On the front of a robot's shoulder housing, this part clamps a bearing, carries a shaft seal and takes the end stop. From the housing's face, the bearing's outer ring, 120 mm across with rollers on 99 mm, lies 3 mm in. The housing has eight M5 threads and two 6 mm dowels on 133 mm. Seen from the front, one thread lies on the stop's middle line, and the dowels 67.5° and 247.5° clockwise from it. Round the mouth of the housing's bore, a recess 123.8 mm across and 0.85 mm deep holds an O-ring of 1.5 mm cord. The seal is 90 × 100 × 7 mm. A flange turns in front, its rim 33 mm from the face, and the arm's 152 mm bore turns outside. A wedge-shaped dog on the flange must stop 122° either way from mid-range, against two buffers 30 mm thick, centred 60.5 mm from the axis and 21 mm in front of the face. The stop is estimated at 19 kN. Grease inside, solvent mist outside; 60 a year.

Nineteen kilonewtons on a short lug calls for steel, so the cap is 42CrMo4. It is turned with a raised ring, and the ring is milled away except for one lug, which makes lug and cap one piece.

The plate part is 146 mm across and 8.7 mm thick. Its spigot meets the bearing's ring first and leaves 0.3 mm to the housing, so the screws always clamp the ring. Across that gap the plate squeezes the O-ring to 1.15 mm, which keeps grease in and solvent out. The seal sits in a 100 mm pocket.

The lug is 23 mm high and ends 1 mm short of the turning rim. Its flanks lean 29° each way from its middle line, so that a 30 mm buffer lies flat between lug and dog at 122°. The force acts 12 mm above the root, or 228 N m. It pushes square to the flank, so 29° askew to the section of about 22 × 32 mm. That is 53 MPa of plain bending one way and 43 the other, or some 96 MPa at the corner where they add up. At the sharp corner of its root I estimate up to 450, still to be tested. The two dowels take what the screws' friction doesn't.

The part in build123d (millimetres):

```python
"""A1 bearing cap. The housing's face that it is screwed to lies at z = -67, and the lug points to -z."""

from dataclasses import dataclass
from functools import cache
from math import ceil, cos, radians, sin, tan
from build123d import *

A1_RANGE = 120
MOUNT_PLAY = 0.1  # off a pilot that goes into a milled bore, and off a bearing cap's
DOWEL_PLAY = 0.1
NIP = 0.3  # a crossed roller bearing stands so far out of its seats, so that the screws clamp its rings at their least width too
LEAD_IN = 0.5
DRILL_POINT = 140
PITCH = {2: 0.4, 2.5: 0.45, 3: 0.5, 4: 0.7, 5: 0.8, 6: 1, 8: 1.25, 20: 2.5}
CLEARANCE = {2: 2.4, 2.5: 2.9, 3: 3.4, 4: 4.5, 5: 5.5, 6: 6.6, 8: 9}
COUNTERBORE = {3: 6, 4: 7.5, 5: 9.5, 6: 11, 8: 14}
CAP = "ISO4762"


class LARGE:
    """What the shoulder and elbow drives share behind the gear."""

    name = "Large"
    tube, tube_bore, tube_seat, tube_ring = 22, 18, 21.5, 20
    shaft_bore, seat, ring_seat = 24, 35, 30
    tube_seal, tube_bearing, tube_bearing_name = (22, 28, 4), (20, 27, 4), "6704"  # between rotor shaft and cable tube
    bearing, bearing_name, bearing_grams = (40, 52, 7), "6808", (15, 18)
    lip, wall, boss, spring = 2, 9, 60, (51.6, 46.5, 0.5, 2.4, 3.9)  # spring: wave washer's diameters, strip, working and free height
    key, key_depth = (5, 10), 3
    clip, clip_groove, clip_band, clip_lug = 1.5, 33, 3.9, 5.6  # DIN 471
    brake_d, brake_bore, brake_pcd, brake_m, brake_hub = 86, 48, 76, 4, 12
    ring, reader, reader_screw, reader_m, reader_lead = 49, (18.5, 33), 30, 2.5, 29
    post_angle, reader_angles = 0, (65, 270)  # the motor's reader, the output's
    lead_r, lead_angles = 41, {"motor encoder": 90, "output encoder": 277, "brake": 72}  # the sockets under the board's rim
    board_d, board_bore, board_flat = 92, 21, None
    sockets = {  # kind, x, y, angle, on the underside
        "motor": ("Motor plug", 42 * cos(radians(30)), -21, -30, False),
        "power rim": ("Power angle plug", 42 * cos(radians(30)), 21, 30, False),
        "power centre": ("Power plug", -26, 0, 0, False),
        "bus rim": ("Bus plug", 12, 22, 0, False),
        "bus centre": ("Bus plug", -16, -22, 0, False),
    }


ENCODER_PLATE_T = 5
RING_T = 2
RING_GAP = 0.3
BOARD_T = 1.6
BOARD_POST = 15
MAGNET_OUT = 2
STOP_GAP, STOP_OVER, DOG_FILLET = 1, 2, 6.5  # lug and dog end so far from the face opposite; degrees past the controller's range; the dog's root
RACE_SHIM = 0.2


def stacked(j):
    """Works out where each part of a drive lies along its axis. z = 0 is the mounting face, and the output points to -z."""
    r = j.rear
    j.race0 = j.nose + j.spigot
    j.race1 = j.race0 + j.race[2]
    j.hub0 = j.race0 + j.spigot
    j.cup0 = j.race1 + j.hub_t
    j.cup1 = j.cup0 + j.boss_t
    j.gear0 = j.cup0 + j.cup_drop
    j.gear1 = j.gear0 + j.gear_w
    j.cam0, j.cam1 = j.gear0 - 3, j.gear1 + 1
    j.cap0 = j.nose - j.cap_t
    j.cap1 = j.nose - NIP if j.stop_angle else j.nose
    j.rim1 = j.cap0 - j.rim_gap
    j.rim0 = j.rim1 - j.rim_t
    j.lug0 = j.rim1 + STOP_GAP if j.stop_angle else j.cap0
    j.dog1 = j.cap0 - STOP_GAP if j.stop_angle else j.rim1
    j.shield1 = j.gear1 + j.shield_t
    j.collar1 = j.shield1 + 3
    j.spring0 = j.cam1 + r.lip
    j.front0 = j.spring0 + r.spring[3]
    j.front1 = j.front0 + r.bearing[2]
    j.stack0 = max(j.front1 + 1 + MAGNET_OUT, j.shield1 + 1.5 + j.coil_out)
    j.stack1 = j.stack0 + j.stack
    j.wall0 = j.stack1 + j.coil_out + 2.5
    j.brake0 = j.wall0 + r.wall
    j.rear0 = j.brake0 - r.bearing[2]  # the fixed bearing: brake and brake hub hold its rings, so the gear's thrust can't shift the encoder
    j.plate0 = j.brake0 + j.brake_l
    j.plate1 = j.plate0 + ENCODER_PLATE_T
    j.ring0 = j.plate1 - RING_GAP - RING_T
    j.tail1 = j.ring0 - 1
    j.tail0 = j.tail1 - r.tube_bearing[2]
    j.shaft0 = j.cam0 - r.clip - 2.1
    j.board0 = j.plate1 + BOARD_POST
    j.board1 = j.board0 + BOARD_T
    j.coil_bore, j.coil_d = j.gap_d + 2.6, j.motor_d - 2 * j.stack_rim
    j.coil_r = (j.coil_bore + j.coil_d) / 4
    return j


@stacked
class A1:
    name, rear, speed = "A1", LARGE, 75
    size, ratio, rated, peak, gear_grams = 40, 120, 294, 617, (850, 340, 400)
    gear_d, gear_w, gear_pcd, gear_m, gear_l, teeth_d, cup_room = 135, 17, 120, 6, 40, 101.6, 105
    cup_drop, boss_d, boss_t, boss_bore, cup_pcd, cup_m, cup_l, washer_t = 28.6, 64, 8.5, 32, 50, 6, 22, 3
    race, race_pitch, race_kn, race_grams, seal = (80, 120, 16), 99, 42.1, (298, 402), (90, 100, 7)
    motor_d, stack, coil_out, gap_d, rotor_bore, stack_rim, slots, poles = 100, 30, 6, 75, 62, 2.5, 24, 28  # the 100 x 15 frame with a double stack
    torque, motor_peak, amps, wire, motor_grams = 4.3, 12, 17.2, 2.6, (760, 290)
    barrel, shield_t, brake_torque, brake_watts, brake_l, brake_grams = 108, 7, 5, 12, 25, (630, 130)
    nose, nose_d, spigot, hub_t, collar = -67, 146, 3, 5, 146
    base_d, base_t, base_cone = 200, 48, (14, 166, 40)  # the cone: height of its foot, diameter and height of its top
    mount, mount_seat, mount_dowel = (182, 8, 0, 8, 20), 12, (8, 16, -22.5)  # screws: circle, count, phase, M, length; dowel: d, length, angle
    cap_t, cap_screws, cap_dowel = 9, (133, 8, 0, 5, 14), (6, 67.5)  # two dowels: d, angle
    rim_gap, rim_t, rim_d, pilot, dish, web, hub_screws = 24, 15, 146, 106, 79, 10, (63, 8, 22.5, 8, 22)
    hub_dowels = (68, 6, 16, 0)  # two: circle, d, length, angle
    link, link_t, link_dowel, exit_angle = (122, 8, 0, 8, 18), 10, (8, 16, 22.5), -22.5  # the harness leaves between two link screws
    stop_angle, buffer, buffer_r = A1_RANGE + STOP_OVER, (22, 30, 21), 60.5  # the buffer's width, thickness and height, and the radius of its middle


FLIP = Rot(180, 0, 0)


class R(float):
    """Marks a corner of a section as rounded, not chamfered."""


def section(*corners, plane=Plane.XZ):
    """Half a turned piece. A corner is (diameter, z), with a chamfer or R(radius) as its third entry."""
    with BuildSketch(plane) as half:
        Polygon(*[(d / 2, z) for d, z, *_ in corners], align=None)
        for d, z, *edge in corners:
            if edge:
                corner = half.vertices().sort_by_distance((d / 2, z, 0))[0]
                (fillet if isinstance(edge[0], R) else chamfer)(corner, edge[0])
    return half.sketch


def polar(radius, angle):
    return radius * cos(radians(angle)), radius * sin(radians(angle))


def circle_of(d, count, phase=0):
    return [polar(d / 2, phase + 360 * k / count) for k in range(count)]


def facing(points, z, way):
    """Places on the level z from which a drill or screw goes along way * Z."""
    return [Pos(x, y, z) * (FLIP if way > 0 else Location()) for x, y in points]


@dataclass
class Holes:
    """Like holes, each drilled along the -Z of its place."""

    name: str
    places: list
    d: float
    depth: float
    through: bool = True
    tap: float = 0
    pitch: float = 0
    tap_depth: float = 0
    ream: bool = False
    bore: float = 0
    bore_depth: float = 0
    sink: float = 0
    point: float = DRILL_POINT

    @property
    def drilled(self):
        return round(self.d - 0.1 * self.ream, 1)

    def cutter(self):
        pilot = self.drilled
        end = self.depth + (0.5 if self.through else self.ream)
        point = 0 if self.through else pilot / 2 / tan(radians(self.point / 2))
        if self.through:
            steps = [(self.tap or self.d, end)]
        elif self.tap or self.ream:
            full = self.tap_depth or self.depth
            steps = [(self.tap or self.d, full), (pilot, full), (pilot, end)]
        else:
            steps = [(self.d, end)]
        top = steps[0][0]
        if self.bore:
            mouth = [(self.bore, -0.5), (self.bore, self.bore_depth), (top, self.bore_depth)]
        elif self.sink:
            mouth = [(self.sink + 1, -0.5), (top, (self.sink - top) / 2)]
        else:
            mouth = [(top, -0.5)]
        with BuildPart() as cutter:
            revolve(section((0, 0.5), *[(d, -z) for d, z in mouth + steps], (0, -end - point)), Axis.Z)
        return cutter.part


def drill(patterns):
    for holes in patterns:
        cutter = holes.cutter()
        add([place * cutter for place in holes.places], mode=Mode.SUBTRACT)


def tap_drill(m, pitch):
    return round(m - pitch + 0.01, 1)


def tapped(name, places, m, engaged=None, through=None):
    """Tapped right through that thickness, or blind for a screw that goes in so far."""
    pitch = PITCH[m]
    if through:
        return Holes(name, places, tap_drill(m, pitch), through, tap=m, pitch=pitch)
    thread = ceil(2 * (engaged + 1.5 * pitch)) / 2
    return Holes(name, places, tap_drill(m, pitch), thread + round(1.5 * pitch + 0.15, 1), False, m, pitch, thread)


def dowelled(name, places, d, depth, through=True, fit=DOWEL_PLAY):
    return Holes(name, places, round(d + fit, 2), depth, through, ream=True)


@dataclass
class Screws:
    """Screws along Z, whose heads bear at seat and whose threads begin at face."""

    name: str
    points: list
    m: float
    length: float
    seat: float
    face: float
    kind: str = CAP

    @property
    def way(self):
        return 1 if self.face > self.seat else -1

    @property
    def places(self):
        return facing(self.points, self.seat, self.way)

    def threads(self, through=None):
        return tapped(self.name, facing(self.points, self.face, self.way), self.m, self.length - abs(self.face - self.seat), through)

    def clearance(self, z0=None, z1=None):
        """Their holes through a piece from z0 to z1, counterbored where it rises over the seat."""
        z0, z1 = self.seat if z0 is None else z0, self.face if z1 is None else z1
        sunk = max((self.seat - z0) * self.way, 0)
        return Holes(self.name, facing(self.points, z0, self.way), CLEARANCE[self.m], abs(z1 - z0), bore=COUNTERBORE[self.m] if sunk else 0, bore_depth=sunk)


def screw_circle(name, pattern, seat, face, kind=CAP):
    d, count, phase, m, length = pattern
    return Screws(name, circle_of(d, count, phase), m, length, seat, face, kind)


def mount_screws(j):
    return screw_circle("mounting screws", j.mount, -j.mount_seat, 0)


def cap_screws(j):
    return screw_circle("bearing cap screws", j.cap_screws, j.cap0 + j.cap_screws[3] + 0.2, j.nose)


def cap_dowel_points(j):
    return circle_of(j.cap_screws[0], 2, j.cap_dowel[1])


def buffer_angle(j):
    """From the middle of the lug, or of the dog, to the middle of a buffer that lies on its flank."""
    return (180 - j.stop_angle) / 2


def lug_apex(j):
    """Lug and dog are wedges about +x, whose flanks would meet so far from the axis."""
    return j.buffer[1] / 2 / sin(radians(buffer_angle(j)))


def track_sketch(j, neck=0):
    """What is milled from a ring to leave a lug, or from a disc, down to the diameter neck, to leave a dog."""
    apex, (x, y) = lug_apex(j), polar(j.rim_d, buffer_angle(j))
    with BuildSketch() as track:
        Circle(j.rim_d / 2 + 1)
        Polygon((apex, 0), (apex + x, -y), (apex + x, y), align=None, mode=Mode.SUBTRACT)
        if neck:
            Circle(neck / 2, mode=Mode.SUBTRACT)
            fillet(track.vertices().sort_by_distance((0, 0, 0))[:2], DOG_FILLET)
    return track.sketch


def lug_bore(j):
    return j.seal[1] + 2


def cap_lip(j):
    return j.race_pitch + 4


def bearing_cap_section(j):
    """A cap with a stop, like this one, bears on the bearing's ring alone. One without would lie flat on its housing, and nip the ring through a shim."""
    _, seal_d, seal_w = j.seal
    lip, floor, end = cap_lip(j), j.cap0 + seal_w + 0.3, j.race0 if j.stop_angle else j.race0 - RACE_SHIM
    if j.stop_angle:
        front = [(lug_bore(j), j.cap0), (lug_bore(j), j.lug0, 0.3), (j.nose_d, j.lug0, LEAD_IN)]
        back = [(lip, j.race0 - 1), (seal_d - 4, j.race0 - 1, 0.3), (seal_d - 4, floor, 0.3)]
    else:
        front, back = [(j.nose_d, j.cap0, LEAD_IN)], [(lip, floor, 0.3)]
    return section((seal_d, j.cap0, LEAD_IN), *front, (j.nose_d, j.cap1, 0.3), (j.race[1] - MOUNT_PLAY, j.cap1), (j.race[1] - MOUNT_PLAY, end, LEAD_IN), (lip, end, 0.3), *back, (seal_d, floor))


def bearing_cap_holes(j):
    if j.stop_angle:
        return [cap_screws(j).clearance(j.lug0), dowelled("dowels", facing(cap_dowel_points(j), j.cap0, 1), j.cap_dowel[0], j.cap_t)]
    return [cap_screws(j).clearance(j.lug0), Holes("heads of the mounting screws", facing(mount_screws(j).points, j.cap0, 1), COUNTERBORE[j.mount[3]], j.cap_t)]


@cache
def make_bearing_cap(j):
    with BuildPart() as cap:
        revolve(bearing_cap_section(j), Axis.Z)
        if j.stop_angle:  # what is left of the ring is the stop's lug
            extrude(Plane.XY.offset(j.rim1) * track_sketch(j), j.rim_gap, mode=Mode.SUBTRACT)
        drill(bearing_cap_holes(j))
    return cap.part


def point(frame, *xyz):
    return [round(v, 3) for v in (frame * Pos(*xyz)).position]


result = make_bearing_cap(A1)
```
